This piston pumps water-thin liquid at up to 5.5 bar in a hand sprayer, and also works the bottle's air vent. Heights are from the barrel's floor. The bore is 15.0 there and widens by 0.5° a side up to a deck at 14.7. The stroke is 5.2, down to the floor. A 1.2 vent hole in the wall, centred 9.0 up, must be sealed off at rest and open to the air above before the stroke ends. A ring-shaped ridge on the floor, 2.6 high, spans 10.4 to 13.3 across at its foot. The plunger above ends in a 7.0 stem with 0.12 ring barbs 1.9 and 5.4 from its tip. The piston runs in silicone grease for 10,000 strokes. 2,000,000 a year.

Two seals are needed, one for pressure and one for the vent, so a web carries one lip down and one up. LDPE bends easily and seals without a separate ring. The lips are 0.7 thick and 2.8 long. At rest the bore bends them in by 0.08 a side, and by about 0.13 at the floor, where it is narrower. The stiff land between them stays 0.12 clear at the bore's narrow end.

At rest the vent lies between the lips. After 2.9 of travel the upper lip passes its edge and air gets in.

The hollow behind the lower lip is 3.1 deep and takes the floor's ridge, so little air stays in the pump. The hub is closed below by a 1.5 wall, against which the stem pushes. Its 6.9 socket grips the stem, with a groove for each barb. The mould parts at the upper lip's tip, so no flash crosses a sealing edge.

The part in FreeCAD (millimetres):

```python
"""Pump piston. A thin cup: the lower lip holds the pressure, the upper one shuts the vent; its closed hub grips the plunger's two barbs.
Heights here are from the piston's underside, which at rest is 5.2 above the barrel's floor."""

import FreeCAD as App
import Part
from FreeCAD import Vector
from math import radians, sin, tan

GRIP = 0.1  # on the diameter of press fits
RING = 0.12  # height of the ring barbs that keep press fits from working loose
LIP_L, LIP_LEAD, BORE_SLOPE = 2.8, 0.15, tan(radians(0.5))
LIP_T = 0.7  # the thinnest that fills; a precision moulder would take 0.4
LIP_PRESS = 0.08
LAND = 0.12
PUMP_Y, PUMP_BORE, PISTON_H, PISTON_WALL, HOLLOW_H = 3, 15, 8.5, 1.5, LIP_L + 0.3
BUTTON_BARBS = (1.9, 5.4)  # from the end of the plunger
STEM_D = 7
PIVOT_Y = 15.5
SWING = 24
CAM_ARM = PIVOT_Y - PUMP_Y
TILT = radians(SWING / 2)  # from rest to half stroke
STROKE = 2 * CAM_ARM * sin(TILT)
PISTON_LIPS = [PUMP_BORE / 2 + BORE_SLOPE * (z + STROKE) + LIP_PRESS  # radius of each crest
               for z in (HOLLOW_H - LIP_L + LIP_LEAD, HOLLOW_H + PISTON_WALL + LIP_L - LIP_LEAD)]


def outline(*corners):
    """A face through the corners; a third number rounds its corner."""
    points = [Vector(corner[0], 0, corner[1]) for corner in corners]
    ends = []
    for i, corner in enumerate(corners):
        point = points[i]
        if len(corner) > 2:
            radius = corner[2]
            back = (points[i - 1] - point).normalize()
            ahead = (points[(i + 1) % len(points)] - point).normalize()
            half = back.getAngle(ahead) / 2
            start = point + back * (radius / tan(half))
            middle = point + (back + ahead).normalize() * (radius / sin(half) - radius)
            end = point + ahead * (radius / tan(half))
            ends.append((start, middle, end))
        else:
            ends.append((point,))
    edges = []
    for i, end in enumerate(ends):
        edges.append(Part.LineSegment(ends[i - 1][-1], end[0]).toShape())
        if len(end) > 1:
            edges.append(Part.Arc(*end).toShape())
    return Part.Face(Part.Wire(edges))


def turn(*profile):
    """Revolves (radius, height) corners about the Z axis."""
    return outline(*profile).revolve(Vector(0, 0, 0), Vector(0, 0, 1), 360)


def barb(d, crest):
    """The groove for a ring barb in a socket of diameter d; the flank that holds lies upward, at 30 degrees to strip"""
    root, tip = d / 2 - 0.2, d / 2 + RING
    return turn((root, crest - 1.9), (tip - 0.02, crest - 0.4), (tip, crest), (root, crest + 0.55))


def lip(bore, root, way, crest):
    """Corners of a sealing lip that flares that way from the height root to the radius crest: from the inside, over its tip, to the land."""
    land, tip = bore / 2 - LAND, root + way * LIP_L
    return [(land - LIP_T, root, 0.3), (crest - LIP_T, tip), (crest - 0.08, tip), (crest, tip - way * LIP_LEAD), (land, root)]


socket, hub, web = (STEM_D - GRIP) / 2, STEM_D / 2 + PISTON_WALL, HOLLOW_H + PISTON_WALL
low, high = PISTON_LIPS
piston = turn(
    (0, 0), (hub, 0), (hub + 0.3, HOLLOW_H, 0.5), *lip(PUMP_BORE, HOLLOW_H, -1, low), *lip(PUMP_BORE, web, 1, high)[::-1],
    (hub + 0.1, web, 0.5), (hub, PISTON_H), (socket + 0.4, PISTON_H), (socket, PISTON_H - 0.7), (socket, PISTON_WALL), (0, PISTON_WALL))
for crest in BUTTON_BARBS:
    piston = piston.cut(barb(2 * socket, PISTON_WALL + crest))

result = piston
Part.show(result)
```
